- 1,000 a year are needed, one for each robot arm.
- The gear sits on the front end of a hollow drive shaft and turns a wheel in the wrist.
- z = 0 is the shaft's 25 mm shoulder. From there a 22.02 mm seat runs to the shaft's end at z = 16. Its key is 3 mm wide and 10 mm long, centred at z = 8, and stands 1.2 mm proud.
- The mating wheel has 43 teeth, module 1, 20°, no shift; its teeth span z = 6 to 16, on a fixed centre distance of 38 mm. The mesh needs 0.11 mm of backlash, half of it from each gear.
- The teeth of another gear on the same axis start at z = 20.
- Torque reverses and peaks at 21 N m, at about 400 rpm, in oil.

Centres of 38 mm and a 43-tooth mate leave 33 teeth. The question is whether so small a gear carries the torque over a 22 mm bore.

At the pitch circle 21 N m is 1,270 N. Over a 10 mm face, with a form factor of 0.37, the tooth root sees about 340 MPa at peak, so the gear is case-hardened 16MnCr5. Below the 30.5 mm root circle, 2.8 mm of metal remains over the keyway.

The teeth cover z = 6 to 16, level with the mate and 4 mm short of the next gear's teeth. A plain hub fills the rest of the seat back to the shoulder, which locates the gear and gives the key its length. At 30 mm the hub stays under the root circle, so the hob runs out freely.

Turning, broaching and hobbing come before hardening, and the bore is ground after it for a 0.02 mm press. Each gear is cut 0.055 mm thin, since the centres can't be adjusted.

CAD program (FreeCAD, mm):

```python
"""Outer gear. The shaft's shoulder, z = 0 in the brief, lies at z = 648 here."""

import math
import FreeCAD as App
import Part
from FreeCAD import Vector

LEAD_IN = 0.5
KEY = {3: (3, 1.8, 1.4)}  # DIN 6885: height, depth in shaft and in hub

module = 1
teeth = 33
backlash = 0.055
key = 3

start, shoulder, end = 648, 654, 664
hub_d = 30
bore_d = 22


def flank(count=6, top=1):
    """One side of a tooth gap that lies along +x, from the root to the tip: the involute of a 20 degree hob."""
    pitch = module * teeth / 2
    pressure = math.radians(20)
    base, root, tip = pitch * math.cos(pressure), pitch - 1.25 * module, pitch + top * module
    half = (math.pi / 2 + backlash / module) / teeth - (math.tan(pressure) - pressure)
    points = []
    for k in range(count):
        r = root + (tip - root) * k / (count - 1)
        roll = math.acos(min(base / r, 1))
        angle = half + math.tan(roll) - roll
        points.append((r * math.cos(angle), r * math.sin(angle)))
    return points


def spur_teeth(start, end):
    """The toothed rim, with the middle of a tooth on +x."""
    side, pitch = flank(), 360 / teeth
    flanks = []
    for k in range(teeth):
        turn = App.Rotation(Vector(0, 0, 1), (k + 0.5) * pitch)
        for way in (-1, 1):
            flanks.append([turn.multVec(Vector(x, way * y, start)) for x, y in side[::way]])
    edges = []
    for points, after in zip(flanks, flanks[1:] + flanks[:1]):
        curve = Part.BSplineCurve()
        curve.interpolate(points)
        edges += [curve.toShape(), Part.makeLine(points[-1], after[0])]
    return Part.Face(Part.Wire(edges)).extrude(Vector(0, 0, end - start))


# Hub with a lead-in at its free end
hub = Part.makeCone(hub_d / 2 - LEAD_IN, hub_d / 2, LEAD_IN, Vector(0, 0, start)).fuse(
    Part.makeCylinder(hub_d / 2, shoulder - start - LEAD_IN, Vector(0, 0, start + LEAD_IN))
)
body = hub.fuse(spur_teeth(shoulder, end)).removeSplitter()

# Bore with a lead-in at both ends
bore = Part.makeCylinder(bore_d / 2, end - start - 2 * LEAD_IN, Vector(0, 0, start + LEAD_IN)).multiFuse([
    Part.makeCone(bore_d / 2 + LEAD_IN, bore_d / 2, LEAD_IN, Vector(0, 0, start)),
    Part.makeCone(bore_d / 2, bore_d / 2 + LEAD_IN, LEAD_IN, Vector(0, 0, end - LEAD_IN)),
])
body = body.cut(bore)

keyway = Part.makeBox(bore_d / 2 + KEY[key][2], key, end - start + 4, Vector(0, -key / 2, start - 2))
result = body.cut(keyway).removeSplitter()
Part.show(result)
```
